Each lift motor of a survey drone has its speed controller inside a tubular aluminium boom, and the controller needs a carrier that also takes away its 9 W of heat. The boom's bore is 28 mm. The controller is a potted block, 22 wide, 60 long and 11 mm high. Two M4 screws come through the boom's underside, 14 mm apart along it, and reach 7 mm into the bore. On the front booms the same screws hold the motor mount, whose rotor pulls up with 65 N, 66 mm ahead of the nearer screw. The carrier goes in from the boom's open end. With four per aircraft, 160 are needed a year.

Heat leaves best through a large, close-fitting face, so the sled is a segment of a round bar: 27.6 mm in diameter, 0.4 mm under the bore, and 80 mm long. The screws pull it down onto the boom, with thermal paste between. Its curved face is about 2,650 mm²; even a full 0.2 mm of paste at 1 W/m·K would cost only 0.7 K at 9 W.

It is turned from 6061 bar, then faced flat, drilled and tapped on the mill. It stays bare, since paint would insulate it.

The flat lies 5 mm off the axis. There it is 25.7 mm wide, enough for the 22 mm controller, whose upper corners still clear the bore. The metal below is 8.8 mm thick, so the M4 threads hold the screws over their full 7 mm and the tips stay under the controller. Chamfers of 0.5 mm help it into the tube.

The part in build123d (millimetres):

```python
"""Controller sled, about its bar's axis: z runs along the boom, away from the motor, and y points down."""

from build123d import *

SLIDE = 0.4
BOOM_D = 30
BOOM_WALL = 1
BOOM_BORE = BOOM_D - 2 * BOOM_WALL
SLED_L = 80
SLED_FLOOR = -5
SLED_TAPS = (-32, -18)
CUT = Mode.SUBTRACT


def bar(start, way, d, length, at=Location()):
    """A round bar from a point along a direction."""
    return Solid.make_cylinder(d / 2, length, Plane(start, z_dir=way)).moved(at)


SLED_D, SLED_CHAMFER = BOOM_BORE - SLIDE, 0.5

with BuildPart() as p:
    Cylinder(SLED_D / 2, SLED_L)
    chamfer(p.edges().filter_by(GeomType.CIRCLE), SLED_CHAMFER)
    split(bisect_by=Plane.XZ.offset(SLED_FLOOR), keep=Keep.BOTTOM)
    add([bar((0, 0, z), (0, 1, 0), 4, SLED_D) for z in SLED_TAPS], mode=CUT)  # M4

result = p.part
```
